- Last pinion before a servo's output gear; it turns at up to 200 rpm.
- Output gear: 32 teeth, module 0.4, 20°, shift -0.5, centres 9.6 mm. Ratio 2:1.
- Heights from the deck:
  - shim below, top face at 3.35 mm
  - output gear's teeth: 3.4 to 6.3 mm
  - its own wheel: 6.65 to 8.45 mm, hole 6.5 mm, hardened throughout
  - fixed thrust face above, 4 mm across, at 8.6 mm
- A bronze bush of 3.02 mm is pressed into it and runs on the axle.
- Stall: 137 N at the teeth and 0.49 N m through the joint with its wheel.
- Greased. Make 3,000 a year.

Sixteen teeth give the 2:1 ratio. At 137 N over a 2.9 mm face the flanks see about 1,580 MPa, so the pinion is hobbed from 16MnCr5, case-hardened and ground.

Its wheel is hard, so nothing can bite into it and friction must carry 0.49 N m. The upper 1.9 mm of the teeth is ground down to a 6.53 mm stub, 0.03 mm over the hole. I estimate that it slips above 1.3 N m; a twist test must confirm it. The full teeth, 7.52 mm across, form the shoulder.

The stub is 0.1 mm longer than the wheel is thick, so it meets the thrust face and the wheel does not rub. The toothed part is 3.3 mm long and overlaps the output gear at both ends.

The 3 mm bore is ground for the bush and has a 0.3 mm lead-in. It leaves 1.4 mm of steel under the tooth roots, ample for the press fit.

CAD program (FreeCAD, mm):

```python
"""Pinion 3, drawn upside down: z = 0 is the stub's end, which in the servo is on top, 8.55 mm above the deck."""

from math import acos, cos, pi, radians, sin, tan
import FreeCAD as App
import Part
from FreeCAD import Vector

STAGE_4 = (0.4, 16, 32, 0.008)
SHIFT, ADDENDUM = 0.5, 0.9  # in modules; the shift is plus on pinions and minus on wheels
PINION_THINNING = 0.008  # taken off each tooth's thickness at the pitch circle, for backlash
PRESSURE_ANGLE = 20
LEAD_IN = 0.3
EDGE = 0.1
HARD_STUB_GRIP = 0.03
WHEEL_3_HOLE = 6.5
PINION_3_STUB = 1.9
PINION_3_FACE = 3.3
BUSH_SEAT_D = 3
BUSH_L = PINION_3_STUB + PINION_3_FACE


def tip_d(module, teeth, shift):
    return module * (teeth + 2 * (ADDENDUM + shift))


def tooth_gaps(module, teeth, shift, backlash):
    """The gaps of an involute gear that has a tooth on +X."""
    pitch_r, alpha = module * teeth / 2, radians(PRESSURE_ANGLE)
    base_r, root_r, outer_r = pitch_r * cos(alpha), pitch_r + module * (shift - 1.25), pitch_r + module * (shift + ADDENDUM + 0.03)
    half_tooth = (module * (pi / 2 + 2 * shift * tan(alpha)) - backlash) / (2 * pitch_r) + tan(alpha) - alpha

    def flank(r, side):
        roll = acos(min(base_r / r, 1))
        a = pi / teeth + side * (pi / teeth - half_tooth + tan(roll) - roll)
        return Vector(r * cos(a), r * sin(a), 0)

    start = max(root_r, base_r)
    radii = [start + (outer_r - start) * (k / 4) ** 1.5 for k in range(5)]
    edges = []
    for side in (-1, 1):
        curve = Part.BSplineCurve()
        curve.interpolate([flank(r, side) for r in radii])
        edges.append(curve.toShape())
        if root_r < base_r:
            edges.append(Part.LineSegment(flank(root_r, side), flank(base_r, side)).toShape())
    for r in (root_r, outer_r):
        middle = Vector(r * cos(pi / teeth), r * sin(pi / teeth), 0)
        edges.append(Part.Arc(flank(r, 1), middle, flank(r, -1)).toShape())
    gap = Part.Face(Part.Wire(Part.sortEdges(edges)[0]))
    return [gap.rotated(Vector(0, 0, 0), Vector(0, 0, 1), 360 * k / teeth) for k in range(teeth)]


def half_section(points):
    """A profile of (radius, height) points, to be revolved about Z."""
    corners = [Vector(r, 0, z) for r, z in points]
    return Part.Face(Part.makePolygon(corners + corners[:1]))


def pinion(stage, face, stub, stub_d, core):
    """A pinion that stands on its stub end; core is its section inside the teeth, from the top down."""
    module, teeth = stage[:2]
    tip, grip = tip_d(module, teeth, SHIFT) / 2, stub_d / 2
    section = half_section([(grip - LEAD_IN, 0), (grip, LEAD_IN), (grip, stub), (tip, stub), (tip, stub + face - EDGE), (tip - EDGE, stub + face), *core])
    # the revolve starts in the middle of a gap, so that its seam splits no tooth
    section = section.rotated(Vector(0, 0, 0), Vector(0, 0, 1), 180 / teeth)
    gear = section.revolve(Vector(0, 0, 0), Vector(0, 0, 1), 360)
    gaps = [gap.extrude(Vector(0, 0, stub + face)) for gap in tooth_gaps(module, teeth, SHIFT, PINION_THINNING)]
    return gear.cut(gaps)


bore = BUSH_SEAT_D / 2

result = pinion(STAGE_4, PINION_3_FACE, PINION_3_STUB, WHEEL_3_HOLE + HARD_STUB_GRIP, [(bore + LEAD_IN, BUSH_L), (bore, BUSH_L - LEAD_IN), (bore, 0)])
Part.show(result)
```
